We need a spacer for the front end of a blower shaft. It sets the distance between an impeller and the front bearing, and a dry-running PTFE seal runs on its outside.

Measure from the shim on the impeller's hub, forward along the shaft. The bearing's inner ring (30 mm bore, 40.2 mm outside) starts at 10.5 mm. The shaft is 31.98 mm in diameter up to 9.5 mm, then steps down to 30 mm. The seal is made for a 40 mm track. Its two lips touch between 3 and 7 mm, and it is pushed on from the front.

An M10 end screw clamps the whole row with up to 25 kN. The shaft turns at 2,900 rpm and the area reaches 110 °C. Yearly need: 3,000.

The length has to be 10.5 mm, because the spacer alone places the bearing. It reaches 1 mm past the shaft's step, so the clamping force goes through the spacer and the bearing never bottoms on the shaft.

It is turned from C45, which lets the seal's track be hardened and ground, since the lips rub at 6 m/s without oil. The outside is 40 mm for the seal. The bore is 32.05 mm, which slides over the shaft with 0.07 mm of play.

The front 3 mm taper to 36.8 mm, so the lips ride up onto the track without folding. The full diameter ends at 7.5 mm, just past the last lip. The tapered end is the smallest section: 25 kN on 257 mm² is 97 MPa, which C45 carries easily.

The model, in build123d:

```python
"""Short spacer."""

from build123d import *

HUB_HALF = 15
LEAD_IN_D, LEAD_IN_L = 36.8, 3  # DIN 3760 cone that leads a lip onto its track
BEARING_Z = 26
SLEEVE_D = 40
SHIM_T = 0.5
SPACER_BORE = 32.05
SHORT_SPACER = BEARING_Z - HUB_HALF - SHIM_T


def outline(points):
    """A face through (x, y) corners; a third number rounds that corner."""
    with BuildSketch() as s:
        Polygon(*[p[:2] for p in points], align=None)
        for p in points:
            if len(p) > 2:
                fillet(s.vertices().sort_by_distance((*p[:2], 0))[0], p[2])
    return s.sketch


def turned(points):
    with BuildPart() as p:
        with BuildSketch(Plane.XZ):
            add(outline(points))
        revolve(axis=Axis.Z)
    return p.part


length = SHORT_SPACER

result = turned([(SPACER_BORE / 2, 0), (SLEEVE_D / 2, 0), (SLEEVE_D / 2, length - LEAD_IN_L), (LEAD_IN_D / 2, length), (SPACER_BORE / 2, length)])
```
